A heated printer table stands on four of these feet and must lift off by hand. Above: a 3 mm plate, countersunk for an M3 x 8 screw, with a 1.5 mm heater mat stuck under it that has an 18 mm hole round each foot. Below: a post 14 mm across. Its top has a slot 10.2 mm wide and 3.2 mm deep that points at the table's middle; in the slot's floor lies a 10 mm magnet, its face 3 mm below the post's top. The magnet must hold the foot, and the slot must guide it while the plate grows by about 0.2 mm. Plate and foot reach 100 °C. Each foot carries 8 N, and the plate's underside must sit 4 mm above the post. We need 2,400 a year.

The magnet decides the material: the foot must be magnetic, so it is steel. As a small turned piece with a thread, it suits free-cutting 11SMnPb30, zinc-plated against rust.

A 14 mm disc, 4 mm high, matches the post and sets the plate's height. It leaves 2.5 mm between heater mat and post. Below it a spigot 10.1 mm across and 2.8 mm long reaches toward the magnet. A 3 mm spigot has no clearance there: if it is 0.1 mm too long, or a film of glue that thick lies under the magnet, the foot stands on the magnet and the plate sits 0.1 mm too high. At 2.8 mm only the disc seats, and the magnet pulls across a gap of 0.2 mm. In the 10.2 mm slot it has 0.1 mm of play across but is free to slide along, so the hot plate grows without lifting or shifting its middle.

The spigot's lower edge has a 0.4 mm chamfer, which leads it in when the table is set down.

An M3 thread runs through all 6.8 mm. The screw enters by 5 mm and so ends 2 mm short of the magnet. The foot is turned from the spigot's end, tapped and parted off.

The part in build123d (millimetres):

```python
"""Table foot."""

from functools import cache
from build123d import *

EDGE = 0.4
POST_D = 14
TABLE_FOOT_H = 4
SPIGOT = (10.1, 2.8)  # across and long; it ends 0.2 short of the magnet, so that only the disc seats
X, Y, Z = Vector(1, 0, 0), Vector(0, 1, 0), Vector(0, 0, 1)
ON_TOP, BELOW = (Align.CENTER, Align.CENTER, Align.MIN), (Align.CENTER, Align.CENTER, Align.MAX)


def at(x, y, z, axis=Z, x_dir=None):
    """A place whose z runs along axis."""
    return Plane((x, y, z), x_dir=x_dir or (Y if abs(axis.X) > 0.9 else X), z_dir=axis).location


def bore(places, d, depth):
    """A flat-bottomed or through hole down from each place."""
    with Locations(*places):
        Cylinder(d / 2, depth, align=BELOW, mode=Mode.SUBTRACT)


@cache
def make_table_foot():
    with BuildPart() as part:
        Cylinder(POST_D / 2, TABLE_FOOT_H, align=ON_TOP)
        Cylinder(SPIGOT[0] / 2, SPIGOT[1], align=BELOW)
        chamfer(part.edges().filter_by(GeomType.CIRCLE).sort_by(Axis.Z)[0], EDGE)
        bore([at(0, 0, TABLE_FOOT_H)], 3, 10)
    return part.part


result = make_table_foot()
```
